A drone's elevator servo is reached through an opening in its left flank, and this lid closes it flush with the curved 1 mm skin. In mm aft of the spinner's tip (y; the fuselage itself begins at y 43) and above the thrust line (z), the opening spans y 874–910 and z −6 to 38, with corner radii of 12 in front and 20 behind; inside, a boss with a 1.8 mm bore stands at y 905, z 16, square to the skin, its face 1.1 mm below the outer surface. The lid sees airflow at up to 120 km/h, rain and rare removal in the field by one person, and we need 60 a year.

The lid must continue a doubly curved flank, stay on in the airflow and come off quickly. It is printed in PA12 and painted.

Its outside is the flank's own surface and its wall is 1.0 mm, the same as the skin, so it lies flush. A gap of 0.4 mm all round leaves room for paint and for the shell's trimming error.

One screw is enough because the front edge hooks in. A tongue 6 mm high and 1.2 mm thick reaches 4 mm forward under the skin, with 0.3 mm of play, so the airflow cannot lift the leading edge. The rear is held by a small tapping screw through a 2.4 mm hole over the boss. To open the lid, the screw comes out, the rear swings clear and the tongue slides back.

CAD program (FreeCAD, mm):

```python
"""Elevator servo cover."""

import FreeCAD as App
import Part
from FreeCAD import Vector
import math

SKIRT = 6                           # a shell's form runs on past its rim by this much
HATCH_GAP = 0.4
HULL_WALL = 1.0
HULL = [(43, 19, 19, -19, 0, 0.8, 0), (70, 33, 30, -33, -1, 0.8, 0.3), (118, 47, 46, -51, -4, 0.8, 0.8), (200, 58, 59, -68, -8, 0.78, 1),
        (317, 62, 67, -77, -12, 0.78, 1), (450, 62, 69, -80, -12, 0.79, 1), (600, 58, 66, -80, -12, 0.81, 1), (750, 50, 59, -72, -8, 0.84, 1),
        (900, 41, 50, -55, -2, 0.87, 1), (1020, 30, 43, -36, 5, 0.9, 0.9), (1100, 23, 37, -17, 10, 0.9, 0.8), (1172, 14, 31, 3, 17, 0.9, 0.6)]
ACCESS = {"servo": ((874, 910), (-6, 38)), "lever": ((1103, 1147), (16, 30))}       # y and z of two covers in the left flank
ACCESS_R = {"servo": (12, 20), "lever": (4, 4)}                                     # front and rear corners: the servo's flank carries the tail
ACCESS_SCREW_IN, TONGUE = 5, 4


def smooth(rows, s):
    """The row at s, on curves that pass through the rows and never overshoot them."""
    def rate(i):
        return [(b - a) / (rows[i + 1][0] - rows[i][0]) for a, b in zip(rows[i], rows[i + 1])]

    def slope(i):
        if i in (0, len(rows) - 1):
            return rate(max(i - 1, 0))
        return [2 * p * q / (p + q) if p * q > 0 else 0 for p, q in zip(rate(i - 1), rate(i))]
    k = max(0, min(sum(r[0] <= s for r in rows) - 1, len(rows) - 2))
    h = rows[k + 1][0] - rows[k][0]
    t = (s - rows[k][0]) / h
    return [(1 + 2 * t) * (1 - t) ** 2 * a + t * (1 - t) ** 2 * h * p + t * t * (3 - 2 * t) * b + t * t * (t - 1) * h * q
            for a, b, p, q in zip(rows[k], rows[k + 1], slope(k), slope(k + 1))]


def sin(degrees):
    return math.sin(math.radians(degrees))


def cos(degrees):
    return math.cos(math.radians(degrees))


def block(x, y, z):
    """A box between pairs of limits."""
    return Part.makeBox(max(x) - min(x), max(y) - min(y), max(z) - min(z), Vector(min(x), min(y), min(z)))


def curve(poles):
    spline = Part.BSplineCurve()
    knots = [float(i) for i in range(len(poles) - 2)]
    spline.buildFromPolesMultsKnots(poles, [4] + [1] * (len(knots) - 2) + [4], knots, False, 3)
    return spline


def closed(poles):
    return Part.Wire([curve(poles).toShape(), Part.makeLine(poles[-1], poles[0])])


def hull_poles(y, inset=0.0):
    """Control points of the left half of the fuselage's section: flat back, shoulder, flank and round belly."""
    _, w, top, belly, mid, s, k = smooth(HULL, y)
    a, b = smooth(HULL, y - 1), smooth(HULL, y + 1)
    w, top, belly = (v - way * inset * math.hypot(1, (b[i] - a[i]) / 2) for v, way, i in ((w, 1, 1), (top, 1, 2), (belly, -1, 3)))
    square = [(0.15, 0.992), (0.45, 0.975), (s - 0.13, 0.955), (s, 0.93), (s + 0.035, 0.8), (0.97, 0.35), (1.03, -0.15), (0.86, -0.65), (0.42, -0.98),
              (0.12, -0.994)]
    ring = [(r * sin(t), r * cos(t)) for r, t in ((1, 8), (1.01, 22), (1.01, 36), (1.01, 50), (1.01, 62), (1.02, 80), (1.04, 105), (1.04, 135),
                                                  (1.03, 160), (1, 173))]
    unit = [(p[0] + k * (q[0] - p[0]), p[1] + k * (q[1] - p[1])) for p, q in zip(ring, square)]
    skirt = SKIRT + inset
    points = [(-skirt, top + 0.05 * skirt), *((u * w, mid + v * (top - mid if v > 0 else mid - belly)) for u, v in unit),
              (-skirt, belly - 0.05 * skirt)]
    return [Vector(x, y, z) for x, z in points]


def hull(inset=0.0):
    """The left half of the fuselage, running on past the centre plane; an inset one is open at the nose."""
    first, last = HULL[0][0] - 3 * (inset > 0), HULL[-1][0] - inset
    stations = [first + (last - first) * (i / 27) ** 1.35 for i in range(28)]
    return Part.makeLoft([closed(hull_poles(y, inset)) for y in stations], True, False, False, 8)


def hull_point(y, z):
    spline = curve(hull_poles(y))
    low, high = spline.FirstParameter, spline.LastParameter
    for _ in range(30):
        middle = (low + high) / 2
        low, high = (middle, high) if spline.value(middle).z > z else (low, middle)
    return spline.value(low)


def hull_place(y, z):
    """A point on the left flank and the direction square to the skin there."""
    normal = (hull_point(y + 2, z) - hull_point(y - 2, z)).cross(hull_point(y, z + 2) - hull_point(y, z - 2))
    return hull_point(y, z), normal.normalize()


def access_opening(name, grow=0.0):
    """The opening's side view drawn out along x."""
    (front, rear), (low, high) = ACCESS[name]
    front, rear, low, high = front - grow, rear + grow, low - grow, high + grow
    opening = block((0, 80), (front, rear), (low, high))
    for y, radius in zip((front, rear), ACCESS_R[name]):
        corners = [e for e in opening.Edges if abs(e.CenterOfMass.y - y) < 0.001 and e.BoundBox.XLength > 1]
        opening = opening.makeFillet(radius + grow, corners)
    return opening


def access_screw(name):
    (_, rear), heights = ACCESS[name]
    return hull_place(rear - ACCESS_SCREW_IN, sum(heights) / 2)


name = "servo"

(front, _), heights = ACCESS[name]
z = sum(heights) / 2
tongue = hull(0.6).common(block((5, 70), (front + 1, front + 6), (z - 4, z + 4)))
tongue = tongue.fuse(hull(HULL_WALL + 0.3).common(block((5, 70), (front - TONGUE, front + 4), (z - 3, z + 3))))
tongue = tongue.cut(hull(2.5))

cover = hull().common(access_opening(name, -HATCH_GAP))
cover = cover.cut(hull(HULL_WALL))
cover = cover.fuse(tongue).removeSplitter()
point, normal = access_screw(name)
cover = cover.cut(Part.makeCylinder(2.4 / 2, 6, point - normal * 3, normal))

result = cover
Part.show(result)
```
